This half closes a small toy gearbox whose gears already stand in the left half. It must find all the shaft ends at once and hold the motor true to the first gear. Each toy has one; we make 100,000 a year.

Datum: Y up from the floor, X rearward from the shaft plane, Z left from the seam, so this half lies at negative Z.
- Gear pins, 2 across, at Y 122.5 and 110, ending at Z −7. Their gears end at Z −5 and −2.1.
- Crank at Y 96: journal 5.45; a hub of 6.4 ends at Z −3.3; crank disc beyond Z −7.2.
- Motor at Y 132.5: face at Z 0.9, boss 6.15 across and 1.6 long, 2 mm shaft reaching Z −10.9 with a 5.4 pinion. The first gear meshes from below.
- Left half: 5 mm posts at (±12.5, 123) and (±11, 87.4), tips at Z −1.5; screws 2.3 × 8.
- Guide rods, 3 across, along X at Z −11.5, Y 85.7 and 108; a slide sweeps 13 each way and can load a support with 195 N along Z; the torso bears at X ±17.1.
- Switch wires, two of 0.9, run down the front at X −17.7, Z ±0.5, and must stay clear of the cranks and slides; each half of the case carries half of their clip, at Y 96 to 102.

Several pins must enter together, so their holes are a slip fit: 2.1 mm for 2 mm pins, with lead-ins and 0.1 spare at the bottom. Bosses stop 0.15 mm short of the gears and the 6.4 hub to set the end play. The crank's journal runs in a 5.7 bore, 3.55 mm long.

The first mesh depends on the motor's position, so a ring bored 6.17 centres its 6.15 boss. The 5.4 pinion turns inside the same bore with nearly 0.4 to spare. The ring is cut away below, where the first gear reaches in. The shaft's end passes through a 3 mm hole.

Moulded ABS forms all of this in one tray with 1.4 mm walls. Bosses with 5.25 recesses take the posts, and wells behind them take the screw heads. Lugs from X 14 to 17 carry the rods in 3.1 holes, formed by slides. About 8.6 mm² beside each hole, after draft and lead-in, takes the 195 N at 23 MPa, to be tested.

CAD program (CadQuery, mm):

```python
"""Gearbox right."""

import math
import cadquery as cq

FIT = 0.1  # play a side between mouldings that locate each other
LEAD_IN = 0.4  # chamfer on posts, bores and sockets
FAR = 60  # beyond every shell


def both_sides(half):
    """A whole outline, or cloud of points, from its half at +X."""
    return [*half, *((-p[0], *p[1:]) for p in reversed(half) if p[0])]


def oblong(x0, x1, y0, y1):
    return [(x0, y0), (x1, y0), (x1, y1), (x0, y1)]


CLEAR_D = 2.5
POST_D = 5
WELL_D = 4.9
WELL_BOSS_D = 7.6
REGISTER, WELL_FLOOR = 1.5, 1.5  # a post enters the boss opposite by REGISTER
MODULE = 0.5
STAGES = ((8, 32), (10, 40), (14, 42))  # teeth of pinion and wheel, from the motor down
WHEEL_Z = ((-5, -3), (-2.1, -0.1), (0.8, 4.5))  # their faces; the wheels stand 0.9 apart
CRANK_Y = 96
SHAFT_D = 2
SECOND_Y = CRANK_Y + MODULE * sum(STAGES[2]) / 2
FIRST_Y = SECOND_Y + MODULE * sum(STAGES[1]) / 2
MOTOR_Y = FIRST_Y + MODULE * sum(STAGES[0]) / 2
CASE_IN, CASE_OUT, CASE_WALL, GEAR_PIN_L, END_PLAY = 5.6, 7, 1.4, 14, 0.15
CASE_SCREWS = tuple((way * x, y) for x, y in ((12.5, 123), (11, 87.4)) for way in (-1, 1))
MOTOR_BOSS_D = 6.15
MOTOR_Z = 0.9
ROD_Y = (CRANK_Y - 10.3, CRANK_Y + 12)
ROD_X = 11.5
ROD_D = 3
LUG_SPAN = 14
LUG_T = 3
ROD_LUG_R = 3.1
ROD_HOLE_D = ROD_D + 0.1
CASE_HALF, CASE_FOOT = LUG_SPAN + LUG_T, ROD_Y[0] - ROD_LUG_R
SLIP_FIT_D = 2.1
THRUST_D = 4.6
CASE = both_sides([(CASE_HALF, CASE_FOOT), (CASE_HALF, 127.4, 2), (11.9, 127.6, 0.4), (11.9, MOTOR_Y + 9.3, 6)])
CLIP_Y, CLIP = (96, 102), [(0.5, 1), (-1.4, 1), (-1.4, 0.35), (-2.4, 0.6), (-2.4, 2.2), (0.5, 2.2)]  # half of the clip for the switch's wires: X from the case's front, Z
MOTOR_SEAT_D = 9
JOURNAL_BORE_D, JOURNAL_BOSS_D = 5.7, 8.6  # the nylon journal still runs free when the shaft has spread it and it has swollen in damp air
CLUTCH_Z = (0.9, 3.4)


def tan(degrees):
    return math.tan(math.radians(degrees))


def outline(points, z, grow=0.0):
    """A closed wire through counterclockwise corners (x, y) or (x, y, radius) at a height, moved outward by grow."""
    spots = [cq.Vector(p[0], p[1], z) for p in points]
    corners = []
    for point, before, here, after in zip(points, spots[-1:] + spots, spots, spots[1:] + spots[:1]):
        a, b = (here - before).normalized(), (after - here).normalized()
        turn = math.atan2(a.cross(b).z, a.dot(b))
        here = here + (a + b).cross(cq.Vector(0, 0, 1)) * (grow / (1 + a.dot(b)))
        if len(point) == 2:
            corners.append([here])
            continue
        radius = point[2] + grow * math.copysign(1, turn)
        reach = radius * abs(math.tan(turn / 2))
        middle = here + (b - a).normalized() * (radius * (1 / math.cos(turn / 2) - 1))
        corners.append([here - a * reach, middle, here + b * reach])
    edges = []
    for corner, following in zip(corners, corners[1:] + corners[:1]):
        if len(corner) == 3:
            edges.append(cq.Edge.makeThreePointArc(*corner))
        edges.append(cq.Edge.makeLine(corner[-1], following[0]))
    return cq.Wire.assembleEdges(edges)


def prism(points, z0, z1, grow=0.0, draft=0.6, true_at=None):
    """An outline drawn from z0 to z1. It narrows on the way by the draft, and has its true size at z0 or at true_at."""
    start = grow + (0 if true_at is None else abs(true_at - z0) * tan(draft))
    end = start - abs(z1 - z0) * tan(draft)
    return cq.Workplane(obj=cq.Solid.makeLoft([outline(points, z0, start), outline(points, z1, end)], True))


def peg(x, y, z0, z1, d, draft=0.6):
    """A round post or hole that is d across at z1 and widens toward z0."""
    length = abs(z1 - z0)
    return cq.Workplane(obj=cq.Solid.makeCone(
        d / 2 + length * tan(draft), d / 2, length, cq.Vector(x, y, z0), cq.Vector(0, 0, math.copysign(1, z1 - z0))
    ))


def bore(x, y, mouth, floor, d, draft=0.0, lead=LEAD_IN):
    """A hole with a lead-in, that is d across at its mouth."""
    depth, r, way = abs(floor - mouth), d / 2, math.copysign(1, floor - mouth)
    profile = [(0, -0.2), (r + lead + 0.2, -0.2), (r, lead), (r - depth * tan(draft), depth), (0, depth)]
    return (
        cq.Workplane("XZ", origin=(x, y, mouth))
        .polyline([(across, way * along) for across, along in profile])
        .close()
        .revolve(360, (0, 0), (0, 1))
    )


def rod_hole(y, z, start, face, d):
    """A hole along X from start out to a face, where it has a lead-in."""
    return (
        cq.Workplane("XY", origin=(0, y, z))
        .polyline([(start, 0), (start, d / 2), (face - LEAD_IN, d / 2), (face + 0.2, d / 2 + LEAD_IN + 0.2), (face + 0.2, 0)])
        .close()
        .revolve(360, (0, 0), (1, 0))
    )


# the tray, the lugs for the rods, the bosses for the gear pins and half a wire clip
case = prism(CASE, 0, -CASE_OUT, true_at=-CASE_OUT)
for y in ROD_Y:
    eye = (
        cq.Workplane("XY", origin=(0, y, -ROD_X - 3.4))
        .box(40, 2 * (ROD_LUG_R + 0.1), ROD_X + 3.4, centered=(True, True, False))
        .edges("|X and <Z")
        .fillet(3)
    )
    lug = (
        prism(oblong(LUG_SPAN, CASE_HALF, y - ROD_LUG_R, y + ROD_LUG_R), -CASE_OUT, -16)
        .intersect(eye)
        .cut(rod_hole(y, -ROD_X, LUG_SPAN - 0.3, CASE_HALF, ROD_HOLE_D))
    )
    case = case.union(lug).union(lug.mirror("YZ"))
for y in (FIRST_Y, SECOND_Y):
    case = case.union(peg(0, y, -CASE_IN, -(GEAR_PIN_L / 2 + 1.1), THRUST_D))
clip = (
    cq.Workplane("XZ", origin=(0, CLIP_Y[0], 0))
    .polyline([(x - CASE_HALF, -z) for x, z in CLIP])
    .close()
    .extrude(-(CLIP_Y[1] - CLIP_Y[0]))
)
case = case.union(clip)

# bosses that set the end play of the gears, and webs that tie the screws' bosses to the walls
thrust = [
    (FIRST_Y, WHEEL_Z[0][0] - END_PLAY, THRUST_D),
    (SECOND_Y, WHEEL_Z[1][0] - END_PLAY, THRUST_D),
    (CRANK_Y, FIT - CLUTCH_Z[1] - END_PLAY, JOURNAL_BOSS_D),
]
room = prism(CASE, 2, -CASE_IN, -CASE_WALL, 1, 0)
for x, y in CASE_SCREWS:
    room = room.cut(peg(x, y, -FAR, 0, WELL_BOSS_D))
    if x > 0:
        y0, y1 = (y - 1.8, y + 6) if y > CRANK_Y else (y - 6, y + 1.8)
        web = prism(oblong(x - 1.8, 20, y0, y1), -9, 0, true_at=0)
        room = room.cut(web).cut(web.mirror("YZ"))
for y, z, d in thrust:
    room = room.cut(peg(0, y, -9, z, d))
case = case.cut(room)

seat = (
    peg(0, MOTOR_Y, -CASE_IN - 0.5, MOTOR_Z - FIT, MOTOR_SEAT_D)
    .cut(bore(0, MOTOR_Y, MOTOR_Z - FIT, -CASE_IN - 1, MOTOR_BOSS_D + 0.02))
    .intersect(prism(oblong(-6, 6, MOTOR_Y - 1.2, MOTOR_Y + 6), -CASE_OUT, 1))
)
case = case.union(seat)  # centres the motor by its boss, and is open toward the first gear

# for each screw: the well for its head, the hole for its shank and the register for the post opposite
for x, y in CASE_SCREWS:
    case = (
        case.cut(peg(x, y, -FAR, -REGISTER - WELL_FLOOR, WELL_D))
        .cut(cq.Workplane("XY", origin=(x, y, -4)).circle(CLEAR_D / 2).extrude(3.5))
        .cut(bore(x, y, 0, -REGISTER, POST_D + 2 * FIT + 0.05, 1))
    )

case = case.cut(cq.Workplane("XY", origin=(0, MOTOR_Y, -9)).circle((SHAFT_D + 1) / 2).extrude(9))
*pins, (journal_y, journal_z, _) = thrust
for y, z, _ in pins:
    case = case.cut(bore(0, y, z, -(GEAR_PIN_L / 2 + FIT), SLIP_FIT_D))
case = case.cut(bore(0, journal_y, -CASE_OUT, journal_z + 0.5, JOURNAL_BORE_D))

result = case
```
